- Holds a mains USB charger in a socket column and encloses its 230 V board.
- Datum: the column's front plane and the middle of the insert.
- Column: an opening 49.6 mm wide between two rails. Behind each lip a groove runs 1.3 to 3.2 mm deep, out to 29.4 mm from the middle. The inner wall has a radius of 44.4 mm about an axis 13.5 mm behind the front.
- Height between the neighbours: 49.5 mm.
- Front plate: 45 x 45 mm, its back at 1.5 mm. Two bosses, 5.8 mm thick, stand 19.3 mm to each side and end at 10 mm; 2.9 mm screws come from behind.
- Board: 51.5 x 43.2 x 1.6 mm, upright, 7.9 to 9.5 mm left of the middle, front edge at 1.7 mm.
- Leads come from below; about 3 W of heat.
- 30,000 a year.

It has to be frame and enclosure at once, and it surrounds mains, so I mould it in one piece from flame-retardant PC-ABS. The frame is 49 mm square. Fins 1.5 mm thick and 56 mm over their edges slide in the rails' grooves, with 0.2 mm of play on either face.

The case behind is 28.6 x 44.8 mm inside at its mouth and 53.4 mm deep, so the board's rear edge has 0.2 mm to spare. Ribs at the back hold the board's edges. Its rear corners would touch the column, so they are trimmed to a radius of 43.6 mm, which leaves 0.8 mm.

A recess 46 mm square takes the front plate. Two cups take its bosses, and the screws pull against 1.8 mm of wall. Three slots, 2 x 24 mm, in the rear wall let heat out, and a notch at the bottom lets the leads in.

The core enters from the front and forms the whole inside without slides.

The model, in FreeCAD:

```python
"""Charger carrier."""

from math import radians, tan
import FreeCAD as App
import Part
from FreeCAD import Vector

DRAFT = 0.6
PLAY = 0.3
CLEAR = 3.2
COLUMN_R, SKIN, FRONT, WINDOW = 46, 1.6, -13.5, 24.8
INSERT, CARRIER_X, FRAME_T, FIN_X, FIN_T = 45, WINDOW - PLAY, 3, 28, 1.5
CASE_X, CASE_Z, CASE_DEPTH, CASE_WALL = 14.3, 22.4, 53.4, 1.8
BOSS_X, BOSS_D, BOSS_END = 19.3, 5.8, 10
BOARD_W = 43.2
BOARD_T = 1.6
BOARD_X = -9.5


def rectangle(width, height):
    x, y = width / 2, height / 2
    return Part.makePolygon(
        [Vector(-x, -y, 0), Vector(x, -y, 0), Vector(x, y, 0), Vector(-x, y, 0), Vector(-x, -y, 0)]
    )


def rounded(width, height, radius):
    x, y = width / 2 - radius, height / 2 - radius
    arcs = [
        Part.makeCircle(radius, Vector(cx, cy, 0), Vector(0, 0, 1), angle, angle + 90)
        for cx, cy, angle in ((x, y, 0), (-x, y, 90), (-x, -y, 180), (x, -y, 270))
    ]
    edges = []
    for arc, following in zip(arcs, arcs[1:] + arcs[:1]):
        side = Part.makeLine(arc.valueAt(arc.LastParameter), following.valueAt(following.FirstParameter))
        edges += [arc, side]
    return Part.Wire(edges)


def drafted(width, height, length, radius=0):
    """A block along z that narrows away from its start."""
    inset = abs(length) * tan(radians(DRAFT))
    if radius:
        first = rounded(width, height, radius)
        last = rounded(width - 2 * inset, height - 2 * inset, radius - inset)
    else:
        first = rectangle(width, height)
        last = rectangle(width - 2 * inset, height - 2 * inset)
    last.translate(Vector(0, 0, length))
    return Part.makeLoft([first, last], True, True)


def pin(d, start, end, x):
    """A drafted boss or core pin, d across at its start."""
    length = end - start
    return Part.makeCone(
        d / 2, d / 2 - length * tan(radians(DRAFT)), length, Vector(x, start, 0), Vector(0, 1, 0)
    )


def back(solid, level, x=0, z=0):
    """Stands a solid across the column, levels along y."""
    solid.Placement = App.Placement(Vector(x, level, z), App.Rotation(Vector(1, 0, 0), -90))
    return solid


def board_guides(start, end, reach):
    """Four ribs that hold the board's edges."""
    inner = BOARD_W / 2 - 1
    return [
        back(drafted(1.4, reach - inner, end - start), start, x, side * (inner + reach) / 2)
        for x in (BOARD_X - 0.9, BOARD_X + BOARD_T + 0.9)
        for side in (-1, 1)
    ]


def case_room():
    floor = FRAME_T - FIN_T
    return back(drafted(2 * CASE_X, 2 * CASE_Z, CASE_DEPTH - floor, 0.8), floor)


floor, end = FRAME_T - FIN_T, CASE_DEPTH + CASE_WALL

carrier = back(Part.Face(rounded(2 * CARRIER_X, 2 * CARRIER_X, 0.8)).extrude(Vector(0, 0, floor)), 0)
carrier = carrier.cut(
    back(Part.Face(rounded(INSERT + 1, INSERT + 1, 1.2)).extrude(Vector(0, 0, floor)), 0)
)
carrier = carrier.fuse(
    Part.makeBox(2 * FIN_X, FIN_T, 2 * CARRIER_X, Vector(-FIN_X, floor, -CARRIER_X))
)

case = back(
    drafted(2 * (CASE_X + CASE_WALL), 2 * (CASE_Z + CASE_WALL), end - FRAME_T, 2.5), FRAME_T
)
carrier = carrier.fuse(case).removeSplitter()

# the case's rear corners clear the profile
column = Part.makeCylinder(
    COLUMN_R - SKIN - 0.8, 2 * (CARRIER_X + 0.5), Vector(0, -FRONT, -CARRIER_X - 0.5)
)
carrier = carrier.common(column)

for x in (-BOSS_X, BOSS_X):
    carrier = (
        carrier.fuse(pin(BOSS_D + 3.6, FRAME_T, BOSS_END + CASE_WALL, x))
        .cut(pin(BOSS_D + 0.4, floor, BOSS_END, x))
        .cut(pin(CLEAR, BOSS_END, BOSS_END + CASE_WALL, x))
    )

carrier = carrier.cut(case_room())
carrier = carrier.multiFuse(board_guides(CASE_DEPTH, CASE_DEPTH - 5, CASE_Z))

# way out for the leads
carrier = carrier.cut(back(drafted(10, 7, -8), end, 4, -CASE_Z - 0.5))

# vents
for x in (-1, 4, 9):
    carrier = carrier.cut(Part.makeBox(2, CASE_WALL, 24, Vector(x - 1, CASE_DEPTH, -12)))

result = carrier.removeSplitter()
Part.show(result)
```
